A headrest arm swings down out of the way, or forward behind a wheelchair user's head. Two of these pieces, one on each side, hold the arm's pivot on its post.

Datum: the pivot axis, post upright.
- Post: 25 mm square steel tube. Its front face is 23.5 mm behind the pivot, and its end 18 mm above. The pieces sit on its sides.
- Arm: 20 mm square tube between two friction washers, 18 mm across and 2.5 thick, clamped by an M6 screw through the pivot.
- The arm must stop hanging straight down and pointing straight forward.
- Load: up to 100 N pushing back along the forward arm, 36 mm above it.
- An end cap closes the post, so don't rise past its end.
- Indoor use. 300 a year.

Arm plus washers measure 25 mm, the same as the post, so two flat plates on the post's sides make the fork with no bends or spacers. Each is 42 x 70.5 mm, laser-cut from 2 mm S235, and covers the post's full 25 mm depth for welding. Corners are rounded to 4 mm.

A 6.6 mm hole takes the pivot screw. Two 4 mm holes take spring pins that stop the arm. One is behind the hanging arm, 16 mm below the pivot. The other is above the forward arm, 14 mm ahead of the pivot. The push makes 100 x 36 = 3.6 N m, or 257 N on that pin. Each cheek takes half, 16 MPa on the hole's edge.

The holes are drilled in line after welding, so the pins pass straight through both cheeks.

The part in CadQuery (millimetres):

```python
"""Headrest cheek. y runs up the post and z forward from its centre line; the pivot is at y = 356, z = 36."""

import cadquery as cq

SHEET = 2
HEADREST_POST = (-170, 374)
ARM = 20
ARM_PIVOT = (356, 36)


def oblong(p0, p1, q0, q1):
    return cq.Workplane("YZ").center((p0 + p1) / 2, (q0 + q1) / 2).rect(p1 - p0, q1 - q0)


def rods(d, points):
    return cq.Workplane("YZ").pushPoints(points).circle(d / 2).extrude(SHEET, both=True)


ARM_STOPS = [(ARM_PIVOT[0] - 16, ARM_PIVOT[1] - ARM / 2 - 2), (ARM_PIVOT[0] + ARM / 2 + 2, ARM_PIVOT[1] + 14)]  # folded, and swung forward

cheek = (
    oblong(ARM_PIVOT[0] - 24, HEADREST_POST[1], -12.5, ARM_PIVOT[1] + 22)
    .extrude(SHEET / 2, both=True)
    .edges("|X")
    .fillet(4)
    .cut(rods(6.6, [ARM_PIVOT]))
    .cut(rods(4, ARM_STOPS))
)

result = cheek
```
